At each end of a single-phase motor's stator, the coils of two windings bend round in rings that lie one inside the other, and a barrier has to keep them apart. Measured from the shaft's axis and the end of the steel core, the rings meet at 45 mm radius, between 3 and 28 mm beyond the core; the outer coils are already in place when the barrier goes in, and the inner ones are wound and laced against it afterwards. One winding runs on 230 V and the other through a capacitor, so there is voltage between them; they may reach 130 °C, they are varnished, and 6,000 barriers are needed a year.

Two rings of wire pressed together need more between them than their enamel. A band of polyester film 0.25 mm thick parts them all round, stands 130 °C and takes little room from the coils.

The band is 25 mm wide, which covers the whole depth of the end turns, from 3 to 28 mm beyond the core. It is a strip about 293 mm long, curled to a mean radius of 45 mm. Being curled hot, it keeps its shape inside the outer coils while the inner ones are wound.

Its ends lap by 10 mm. If they stood open, even by 3 mm, the two windings could press together in the gap with only their enamel between them. The lap is 0.5 mm thick, which is the room there is; film of 0.5 mm would make it 1 mm, and 0.25 mm still withstands over 10 kV. As the ends slide over each other, the ring can also be squeezed a little smaller to slip it in.

A plain strip is cut on a steel-rule die, which is cheap enough for 6,000 a year. The varnish fixes it to both windings.

The part in FreeCAD (millimetres):

```python
"""Phase band. The shaft's axis is x; x = 0 is the middle of the band's width, 15.5 mm beyond the end of the core."""

from math import cos, radians, sin
import FreeCAD as App
import Part
from FreeCAD import Vector

SLOT_MID = 45
END_TURNS = 28
LINER_CUFF = 3
BAND_T = 0.25
BAND_LAP = 12.7  # degrees, or 10 mm


def polar(r, angle, x=0):
    return Vector(x, r * cos(radians(angle)), r * sin(radians(angle)))


def sector(r0, r1, a0, a1, x=0):
    """Part of a ring, from angle a0 up to a1."""
    inner, outer = ([polar(r, a, x) for a in (a0, (a0 + a1) / 2, a1)] for r in (r0, r1))
    return Part.Face(Part.Wire([
        Part.Arc(*inner).toShape(),
        Part.LineSegment(inner[2], outer[2]).toShape(),
        Part.Arc(*reversed(outer)).toShape(),
        Part.LineSegment(outer[0], inner[0]).toShape(),
    ]))


width = END_TURNS - LINER_CUFF
single = sector(SLOT_MID, SLOT_MID + BAND_T, BAND_LAP - 90, 270, -width / 2)
lap = sector(SLOT_MID - BAND_T, SLOT_MID + BAND_T, -90, BAND_LAP - 90, -width / 2)  # its two layers are drawn as one
band = single.extrude(Vector(width, 0, 0)).fuse(lap.extrude(Vector(width, 0, 0)))

result = band
Part.show(result)
```
